This line returns cold refrigerant gas, at up to 25 bar, to a compressor that moves on rubber mounts, and it must also offer one level, straight stretch where two valves' sensing bulbs, each 45 mm long, can be strapped end to end. The compressor's inlet is a 9.63 mm socket, 12 mm deep, that faces left; from its mouth, the gas arrives at a tee 38 mm to the right, 89 mm back and 38 mm up, in a 9.63 mm socket, 8 mm deep, that faces down. The cabinet's left wall is 41 mm to the left and its rear panel 174 mm back, and lagging 28 mm across must fit round the line; make 2,000 a year.

The bulbs decide the route. Two of them need 90 mm of straight, level tube. If the line went straight across from the tee and then forward, the forward leg would be 89 mm between corners, and two bends of 19 mm radius would leave 51 mm.

So the line drops from the tee, runs 56 mm further back, crosses to the left, and only then comes forward. That leg is 145 mm between corners, with 107 mm straight. The detour also gives the tube about 290 mm in which to flex as the compressor moves.

I bend it from 9.53 x 0.75 mm copper and braze both ends. At 25 bar the hoop stress is 2.5 x 8.03/(2 x 0.75) = 13 MPa. A bend radius of two diameters keeps the section round, and leaves 13 mm straight at the compressor, 8 mm of it in the socket.

The forward leg lies 24 mm left of the inlet's mouth, so the lagging clears the wall by almost 3 mm.

The model, in FreeCAD:

```python
"""Suction line.

x runs to the right, y to the back and z up; the mouth of the compressor's inlet is at (-100, 275, 160).
"""

import FreeCAD as App
import Part
from FreeCAD import Vector

TUBE = 9.53
TUBE_WALL = 0.75
TUBE_R = 19
SOCKET = 8
JOINT_Z = 220
COMPRESSOR_Y = 275
SUCTION_Z = 160
STUB_X = 100
SUCTION_X = -124
SUCTION_Y = 420
TEE_REACH = 7
TAIL_X = 62
TAIL_Y = 364
TEE_Z = JOINT_Z - TEE_REACH


def route(points, radius):
    """Wire through points, with its right-angled corners rounded."""
    points = [Vector(*p) for p in points]
    edges = []
    start = points[0]
    for before, corner, after in zip(points, points[1:], points[2:]):
        a = corner + (before - corner).normalize() * radius
        b = corner + (after - corner).normalize() * radius
        centre = a + b - corner
        middle = centre + (corner - centre).normalize() * radius
        edges.append(Part.LineSegment(start, a).toShape())
        edges.append(Part.Arc(a, middle, b).toShape())
        start = b
    edges.append(Part.LineSegment(start, points[-1]).toShape())
    return Part.Wire(edges)


def suction_path():
    return route([(-TAIL_X, TAIL_Y, TEE_Z - TEE_REACH), (-TAIL_X, TAIL_Y, SUCTION_Z), (-TAIL_X, SUCTION_Y, SUCTION_Z), (SUCTION_X, SUCTION_Y, SUCTION_Z),
                  (SUCTION_X, COMPRESSOR_Y, SUCTION_Z), (SOCKET - STUB_X, COMPRESSOR_Y, SUCTION_Z)], TUBE_R)


def rod(path, radius):
    """Solid round bar along path, which sets off straight down."""
    start = Vector(-TAIL_X, TAIL_Y, TEE_Z - TEE_REACH)
    profile = Part.Wire([Part.Circle(start, Vector(0, 0, -1), radius).toShape()])
    return path.makePipeShell([profile], True, False)


path = suction_path()

result = rod(path, TUBE / 2).cut(rod(path, TUBE / 2 - TUBE_WALL))
Part.show(result)
```
